An adjustable link ties the leg of a wearable seat to the wearer's heel. It is made of two identical bars, laid face to face and turned end for end, which slide on each other. Design that bar.

- Each bar turns at one end on a 4 mm pin in a clevis 10.1 wide. A rubber spacer, 8 across and 6 long, is squeezed in beside it.
- Pin to pin, the link sets from 152 to 214 in five evenly spaced places, and mustn't pull apart at full length.
- A sprung catch rides in one bar and locks into the other. Its body is 3.1 thick and 7 wide, with ears 10 wide; its tooth is 5 wide along the link and 3.55 across it, reaches 2.1 into the other bar, and moves 3.4 across the link to release. Its spring is 3 across and 11 long in place, 14 when free. A finger pushes it from the link's front edge.
- 100 N along the link.
- Lies behind the ankle, so keep it slim.

Forty thousand are needed each year.

Because both bars are the same, each must carry every feature: a track for its partner, notches for its partner's catch, and a pocket for a catch of its own. One cavity then makes both halves of the link, in PA6-GF30.

The bar is 4.75 thick, so the pair, with 0.3 between them, is 9.8 thick and no wider than the clevis's gap. Its body is 15 wide, with a thin flange out to 20. At the tip a collar, 25.2 wide and 30 long, reaches round the partner, and hooks on its last 9 mm run behind the partner's flange.

The collars also set the end of travel. With 137 from pin to tip they meet at 2 × (137 − 30) = 214, so the link can't pull apart.

A groove down the sliding face lets the released tooth travel. Five notches open from its side, 15.5 apart. The collar's edge is open where the catch's head comes out to the finger. The pin's bore is 4.25, for free turning.

CAD program (CadQuery, mm):

```python
"""Link bar."""

import cadquery as cq

WALL = 3
DRAFT = 1
RIB_DRAFT = 0.5
PLAY = 0.3
LINK_LENGTH = 152
BAR_LENGTH, BAR_T, BAR_HALF, BAR_BODY, BAR_FLANGE, BAR_GAP = 137, 4.9, 10, 7.5, 2.2, 0.15
COLLAR_LENGTH, COLLAR_HALF, HOOK_LENGTH = 30, 12.6, 9
PIN_D = 4
PIN_PLAY = 0.25
SPACER_D = 8
GROOVE_HALF, GROOVE_DEPTH, NOTCHES, NOTCH_Y = 2.5, 2.3, 5, 5.5
LATCH_Z, LATCH_T, LATCH_HALF, LATCH_EAR, LATCH_BACK, LATCH_TRAVEL, LATCH_PLAY = -116, 3.1, 3.5, 5, -1, 3.4, 0.2
TOOTH_HALF = 2.5
LATCH_FLOOR = -10
LINK_SPRING = (0.35, 3, 11, 14)
SIDES = (-1, 1)
LINK_OPEN = 2 * (BAR_LENGTH - COLLAR_LENGTH) - LINK_LENGTH
LINK_STEP = LINK_OPEN / (NOTCHES - 1)
PIN_BORE = PIN_D + PIN_PLAY


def plane_at(x):
    """A workplane across X, with its own x along Y and its y along Z."""
    return cq.Workplane("YZ", origin=(x, 0, 0))


def rounded(width, height, radius, points):
    """Rectangles with rounded corners, centred on the points."""
    return cq.Sketch().push(points).rect(width, height).reset().vertices().fillet(radius).reset()


def bar_hollows():
    """In a bar's sliding face: the groove and notches for the other bar's catch, and the pocket for its own, with the spring's channel"""
    clear = LATCH_EAR + WALL
    shoulder, back = NOTCH_Y - LATCH_PLAY, LATCH_BACK - LATCH_TRAVEL - LATCH_PLAY
    notches = [(NOTCH_Y / 2, -LINK_LENGTH - k * LINK_STEP - LATCH_Z) for k in range(NOTCHES)]
    hollows = (
        plane_at(BAR_GAP)
        .placeSketch(rounded(NOTCH_Y, 2 * (TOOTH_HALF + LATCH_PLAY), 0.5, notches))
        .extrude(GROOVE_DEPTH, taper=DRAFT)
    )
    for start, end in ((-BAR_HALF, LATCH_Z + clear), (LATCH_Z - clear, 4 - BAR_LENGTH)):
        hollows = hollows.union(
            plane_at(BAR_GAP)
            .pushPoints([(0, (start + end) / 2)])
            .slot2D(start - end, 2 * GROOVE_HALF, 90)
            .extrude(GROOVE_DEPTH, taper=DRAFT)
        )
    # the collar's side is open for the catch's head
    hollows = hollows.union(
        plane_at(-BAR_T - 0.1)
        .pushPoints([(COLLAR_HALF, LATCH_Z)])
        .rect(2 * (COLLAR_HALF - BAR_HALF), 2 * (LATCH_HALF + LATCH_PLAY) + 0.3)
        .extrude(BAR_T + BAR_GAP + 0.1, taper=DRAFT)
    )
    for start, end, half in ((LATCH_FLOOR, 0, LINK_SPRING[1] / 2), (back, shoulder, LATCH_EAR), (0, COLLAR_HALF + 1, LATCH_HALF)):
        hollows = hollows.union(
            plane_at(BAR_GAP)
            .pushPoints([((start + end) / 2, LATCH_Z)])
            .rect(end - start, 2 * (half + LATCH_PLAY))
            .extrude(LATCH_T + LATCH_PLAY, taper=RIB_DRAFT)
        )
    return hollows


def make_link_bar():
    """Two of these lie face to face. Each one's hooks run on the other's flange, and their collars meet at full length."""
    tip, collar, start = -BAR_LENGTH, COLLAR_LENGTH - BAR_LENGTH, -SPACER_D / 2
    middle = (tip + collar) / 2
    body = (
        plane_at(BAR_GAP)
        .pushPoints([(0, collar / 2 - 1)])
        .slot2D(2 - collar + 2 * BAR_BODY, 2 * BAR_BODY, 90)
        .extrude(BAR_T - BAR_GAP, taper=DRAFT)
        .faces(">X")
        .edges()
        .fillet(0.8)
    )
    flange = (
        plane_at(BAR_GAP)
        .polyline([
            (-BAR_BODY + 1, start),
            (-BAR_HALF, start - 2),
            (-BAR_HALF, collar - 1),
            (BAR_HALF, collar - 1),
            (BAR_HALF, start - 2),
            (BAR_BODY - 1, start),
        ])
        .close()
        .extrude(BAR_FLANGE - BAR_GAP)
    )
    collar_plate = (
        plane_at(BAR_GAP)
        .placeSketch(rounded(2 * COLLAR_HALF, COLLAR_LENGTH, 1, [(0, middle)]))
        .extrude(BAR_T - BAR_GAP, taper=DRAFT)
    )
    cheek_points = [(side * (COLLAR_HALF + BAR_HALF + 0.2) / 2, middle) for side in SIDES]
    cheeks = (
        plane_at(BAR_GAP)
        .placeSketch(rounded(COLLAR_HALF - BAR_HALF - 0.2, COLLAR_LENGTH, 1, cheek_points))
        .extrude(-BAR_T - BAR_GAP, taper=DRAFT)
    )
    hooks = (
        plane_at(-BAR_T)
        .pushPoints([(side * (BAR_BODY + PLAY + 1.6), tip + HOOK_LENGTH / 2 + 0.2) for side in SIDES])
        .rect(3.2, HOOK_LENGTH - 0.4)
        .extrude(BAR_T - BAR_FLANGE - 0.2)
    )
    pin_bore = cq.Workplane("YZ").circle(PIN_BORE / 2).extrude(2 * BAR_T, both=True)
    return (
        body.union(flange)
        .union(collar_plate)
        .union(cheeks)
        .union(hooks)
        .cut(bar_hollows())
        .cut(pin_bore)
    )


result = make_link_bar()
```
